A small servo stands on toy bricks by this cover, which also encloses its circuit board. Datum: centre of the base, x lengthwise, y to the rear, z up, mm.

- Below: grips 3×2 studs, Ø4.8×1.8 at 8 pitch.
- Above: meets a 40×16 housing at z 9.6, on its middle 24×16. The housing's ends overhang by 8 each and must stay free for bricks. The housing has a rebate 0.75 deep that reaches 0.55 outside a 21.8×12 room.
- Board 20.8×11.4, underside at z 3.6, soldered ends 0.3 lower. It hangs on its solder joints and must survive a 1 m drop.
- A flat lead, 3.3×1.1, leaves at the middle of the rear face, at the seam. It must resist a 10 N pull.
- Four screws at (±10.3, ±6.3): 1.2×20, head Ø1.8×0.5, tips at z 22.4. Heads must stay clear of the bricks.
- Yearly need: 200,000.

The underside copies a brick: a recess 2.0 deep clears the 1.8 studs, and the skirt and two tubes grip all six. The tubes are Ø6.5 where studs touch and slightly fuller between, which helps their walls fill. ABS is moulded, with slides for the long faces.

The floor is 1.1 thick and leaves 0.2 under the soldered ends. Six ledges stop 0.15 short of the board, so they don't load its joints in use but catch it in a drop.

Screw length and tip height put the heads' seats at z 2.4, in Ø2.0 wells. The heads are then 1.9 above the base, higher than the 1.8 studs reach.

A tongue 0.6 high and 0.45 wide locates the housing. The lead's exit is 3.5 wide, and a round ridge narrows it to 0.85, which pinches the 1.1 lead. The pull is still to be tested. The rear skirt runs on unbroken below the exit. A 4.2 notch there would take it away just where the middle rear stud touches, and only five studs would be gripped.

CAD program (build123d, mm):

```python
"""Bottom cover."""

import math
from build123d import *

GRID, BRICK = 8.0, 9.6
STUD_D = 4.8
TUBE_D, SKIRT = 6.5, 1.6
TUBE_SWELL = 0.1  # the tubes' walls are fuller between the four places where they grip studs
RECESS_IN_BASE = 2.0
BODY_L = 3 * GRID
BODY_W = 2 * GRID
LOW_SEAM = BRICK
PANEL_DEEP, RAIL, RIB_W, RIB_X, RIB_R = 0.9, 1.2, 1.0, GRID / 2, 0.35
RAMP_L = 1.7
RAMP_R = 2.2
SEAM_LINE = 0.1
BASE_EDGE_R = 0.25
DRAFT = 0.6
WALL = 1.1
INSIDE_R = 0.25
LIP_H = 0.6
TONGUE_W = 0.45
LIP_L, LIP_END_L = 15.0, 7.6
PANEL_Y = BODY_W / 2 - PANEL_DEEP
ROOM_L, ROOM_W = BODY_L - 2 * WALL, 2 * (PANEL_Y - WALL)
FLOOR = RECESS_IN_BASE + WALL
SCREW_X, SCREW_Y, WELL_D = 10.3, 6.3, 2.0  # walls round the wells thick enough to fill
SCREW_SEAT = 2.4
SCREW_CLEAR = 1.4
POST_D = 3.5
SCREW_PLACES = [(i * SCREW_X, j * SCREW_Y) for i in (-1, 1) for j in (-1, 1)]
BORE_LEAD_IN = 0.1
CRUSH_R = 0.3
MOTOR_L = 12.0
MOTOR_Z = 16.4
BOARD_T = 0.8
BOARD_Z = MOTOR_Z - MOTOR_L - BOARD_T
LEDGE_W, LEDGE_L, LEDGE_XS, LEDGE_PLAY = 1.0, 1.3, (-6.6, 0.0, 6.6), 0.15  # the board hangs on its solder joints; ledges catch it in a knock
WIRE_D = 1.1
EXIT_W, EXIT_H, PINCH = 3.5, WIRE_D, 0.25  # a ridge in the exit pinches the lead against the housing above
BOTTOM = (Align.CENTER, Align.CENTER, Align.MIN)
TOP = (Align.CENTER, Align.CENTER, Align.MAX)


def lean(height):
    """How far a drafted wall moves over this height."""
    return height * math.tan(math.radians(DRAFT))


def level(z):
    return Plane.XY.offset(z)


def case_block(length, seam, far):
    """A block of the case's width whose ends lean in from the seam."""
    half, narrow = length / 2, length / 2 - lean(abs(far - seam))
    with BuildPart() as block:
        with BuildSketch(Plane.XZ):
            with BuildLine():
                Polyline((-half, seam), (half, seam), (narrow, far), (-narrow, far), close=True)
            make_face()
        extrude(amount=BODY_W / 2, both=True)
    return block.part


def room(seam, far, post):
    """The inside of a case part, drafted from its seam, between the four screw posts."""
    deep, mouth = abs(far - seam), Plane((0, 0, seam), z_dir=(0, 0, far - seam), x_dir=(1, 0, 0))
    with BuildPart() as inside:
        with BuildSketch(mouth):
            Rectangle(ROOM_L, ROOM_W)
        extrude(amount=deep, taper=DRAFT)
        with Locations(mouth), Locations(*SCREW_PLACES):
            Cone(post / 2, post / 2 + lean(deep), deep, align=BOTTOM, mode=Mode.SUBTRACT)
        fillet(inside.edges().filter_by(lambda e: abs(e.center().Z - seam) > 0.01), INSIDE_R)
    return inside.part


def panels(low, high):
    """The sunk field of both long faces, which ramps up onto the corner posts."""
    # The front field mirrors the rear one
    edge, face = BODY_L / 2 - RAIL, BODY_W / 2
    with BuildPart() as fields:
        with BuildSketch(level(low)):
            with BuildLine():
                Line((RAMP_L - edge, PANEL_Y), (edge - RAMP_L, PANEL_Y))
                RadiusArc((edge - RAMP_L, PANEL_Y), (edge, face), RAMP_R)
                Polyline((edge, face), (edge, face + 1), (-edge, face + 1), (-edge, face))
                RadiusArc((-edge, face), (RAMP_L - edge, PANEL_Y), RAMP_R)
            make_face()
            mirror(about=Plane.XZ)
        extrude(amount=high - low)
    return fields.part


def ribs(seam, rail):
    """Two upright ribs on each long face, from a rail to the seam, where they are rounded off."""
    with BuildPart() as rib:
        with Locations((RIB_X, BODY_W / 2 - PANEL_DEEP / 2, (seam + rail) / 2)):
            Box(RIB_W, PANEL_DEEP, abs(rail - seam))
        crest = rib.faces().sort_by(Axis.Y)[-1].edges()
        fillet(crest.filter_by(lambda e: abs(e.center().Z - rail) > 0.01), RIB_R)
        mirror(about=Plane.YZ)
        mirror(about=Plane.XZ)
    return rib.part


def seam_lines(z, align):
    """The fine groove that shows a seam across the sunk field of both long faces."""
    with BuildPart() as lines:
        with Locations((0, 0, z)), GridLocations(0, 2 * PANEL_Y, 1, 2):
            Box(BODY_L - 2 * (RAIL + RAMP_L), 2 * SEAM_LINE, SEAM_LINE, align=align)
    return lines.part


def lips(inner, outer):
    """Four straight strips along the walls, between these distances outside the room."""
    with BuildSketch() as strips:
        with GridLocations(0, ROOM_W + inner + outer, 1, 2):
            Rectangle(LIP_L + 2 * max(outer, 0), outer - inner)
        with GridLocations(ROOM_L + inner + outer, 0, 2, 1):
            Rectangle(outer - inner, LIP_END_L + max(outer, 0))
    return strips.sketch


def lip_crests(part, z):
    """The outer top edges of four lips."""
    top = part.edges().filter_by(GeomType.LINE).filter_by_position(Axis.Z, z - 0.01, z + 0.01)
    along, across = top.filter_by(Axis.X).group_by(Axis.Y), top.filter_by(Axis.Y).group_by(Axis.X)
    return along[0] + along[-1] + across[0] + across[-1]


with BuildPart() as cover:
    add(case_block(BODY_L, LOW_SEAM, 0))
    fillet(cover.edges().filter_by(lambda e: e.center().Z < LOW_SEAM - 0.01), BASE_EDGE_R)
    add(panels(RAIL, LOW_SEAM), mode=Mode.SUBTRACT)
    add(seam_lines(LOW_SEAM, TOP), mode=Mode.SUBTRACT)
    add(ribs(LOW_SEAM, RAIL))
    # Underside of a 2 x 3 brick: two tubes and an unbroken skirt, which touches all six studs
    Box(BODY_L - 2 * SKIRT, BODY_W - 2 * SKIRT, RECESS_IN_BASE, align=BOTTOM, mode=Mode.SUBTRACT)
    with BuildSketch():
        with Locations((GRID / 2, 0)):
            Circle(TUBE_D / 2 + TUBE_SWELL)
            Rectangle(TUBE_D, TUBE_D, rotation=45, mode=Mode.INTERSECT)
            Circle(STUD_D / 2, mode=Mode.SUBTRACT)
        mirror(about=Plane.YZ)
    extrude(amount=RECESS_IN_BASE)
    # Room for the board, its ledges, the tongue at the seam and the lead's exit
    add(room(LOW_SEAM, FLOOR, POST_D), mode=Mode.SUBTRACT)
    with Locations(*[(x, j * (ROOM_W - LEDGE_L) / 2, FLOOR) for x in LEDGE_XS for j in (-1, 1)]):
        Box(LEDGE_W, LEDGE_L, BOARD_Z - LEDGE_PLAY - FLOOR, align=BOTTOM)
    extrude(level(LOW_SEAM) * lips(0, TONGUE_W), amount=LIP_H)
    chamfer(lip_crests(cover.part, LOW_SEAM + LIP_H), BORE_LEAD_IN)
    with Locations((0, PANEL_Y, LOW_SEAM - EXIT_H)):
        Box(EXIT_W, 3 * WALL, EXIT_H + LIP_H, align=BOTTOM, mode=Mode.SUBTRACT)
    with Locations((0, PANEL_Y - SEAM_LINE - CRUSH_R, LOW_SEAM - EXIT_H + PINCH - CRUSH_R)):
        Cylinder(CRUSH_R, EXIT_W, rotation=(0, 90, 0))
    # Wells for the screw heads
    with Locations(*SCREW_PLACES):
        Cylinder(WELL_D / 2, SCREW_SEAT, align=BOTTOM, mode=Mode.SUBTRACT)
        with Locations((0, 0, SCREW_SEAT)):
            Cone(SCREW_CLEAR / 2, SCREW_CLEAR / 2 + lean(LOW_SEAM - SCREW_SEAT), LOW_SEAM - SCREW_SEAT, align=BOTTOM, mode=Mode.SUBTRACT)

result = cover.part
```
